Under the flat belly of a quadcopter, level out to 119 mm radius, this part carries the landing gear and stiffens the mount for a 1.5 kg load. In mm from the centre, x right and y rearward, the body has M3 threads at (±88, ±45), and at (±51, −37) and (±51, 69), where the load's own screws pass through; its stiff ribs come down at (±84, ±84). Four leg clamps hang below on pairs of M4 bolts at x = ±105, y = ±87 and ±101, and each pushes up with 120 N in a hard landing. An 18 wide stop button at (105, 0), a 15 wide connector at (−51, 16) and a vent at (−51, −16) must stay clear. It is exposed to rain, and production is 100 a year.

The leg bolts lie outside the flat belly, so the part must reach out and bend without yielding. That calls for 7075-T6, 2.5 mm thick, laser-cut, tumbled and anodised.

Two side rails run fore and aft, and two 10 mm bars at y = −37 and 69 mm join them along the load's screws. The open middle leaves connector and vent free. The right rail's edge is at x = 95 mm, 1 mm clear of the stop button.

At each corner the rail swings outward to the clamp bolts, and its inner edge just reaches under the end of a rib. The landing force therefore goes up into the rib after an overhang of about 25 mm. There, 120 N x 25 mm over a 25 x 2.5 mm section is about 115 MPa. If the rail had to carry the force back to the M3 screw 49 mm away, it would see over 500 MPa and yield.

The part in CadQuery (millimetres):

```python
"""Belly frame. Its rails pass under the feet of the ribs, which take a landing into the body."""

import cadquery as cq

CLEAR = {2: 2.4, 2.2: 2.6, 2.5: 2.9, 3: 3.4, 4: 4.5}  # clearance holes, ISO 273
FRAME_T, FRAME_BOLT, FRAME_BAR = 2.5, (88, 45), 10
LEG_Y = 94
BLOCK_BOLT_X = 105
BLOCK_BOLT_Y = 7
MOUNT_BOLT_X = 51
MOUNT_BOLT_Y = 53
DAMPER_Y = 16


def corners(x, y):
    return [(i * x, j * y) for i in (-1, 1) for j in (-1, 1)]


FRAME_BOLTS = corners(*FRAME_BOLT)
MOUNT_BOLTS = [(x, DAMPER_Y + y) for x, y in corners(MOUNT_BOLT_X, MOUNT_BOLT_Y)]
LEG_BOLTS = [(x, y + j * BLOCK_BOLT_Y) for x, y in corners(BLOCK_BOLT_X, LEG_Y) for j in (-1, 1)]

inner, outer, near, far = BLOCK_BOLT_X - 8, BLOCK_BOLT_X + 8, LEG_Y - BLOCK_BOLT_Y - 8, LEG_Y + BLOCK_BOLT_Y + 8
rail = [(FRAME_BOLT[0] - 7, -near - 3), (inner, -LEG_Y - BLOCK_BOLT_Y), (inner, -far), (outer, -far), (outer, -near), (FRAME_BOLT[0] + 7, -FRAME_BOLT[1])]
side = cq.Workplane("XY").polyline(rail + [(x, -y) for x, y in rail[::-1]]).close().extrude(FRAME_T)
frame = (
    cq.Workplane("XY")
    .pushPoints([(0, DAMPER_Y - MOUNT_BOLT_Y), (0, DAMPER_Y + MOUNT_BOLT_Y)])
    .rect(2 * FRAME_BOLT[0], FRAME_BAR)
    .extrude(FRAME_T)
    .union(side)
    .union(side.mirror("YZ"))
    .edges("|Z")
    .fillet(3)
)
frame = (
    frame.faces(">Z")
    .workplane(origin=(0, 0, 0))
    .pushPoints(FRAME_BOLTS + MOUNT_BOLTS)
    .hole(CLEAR[3])
    .faces(">Z")
    .workplane(origin=(0, 0, 0))
    .pushPoints(LEG_BOLTS)
    .hole(CLEAR[4])
)

result = frame
```
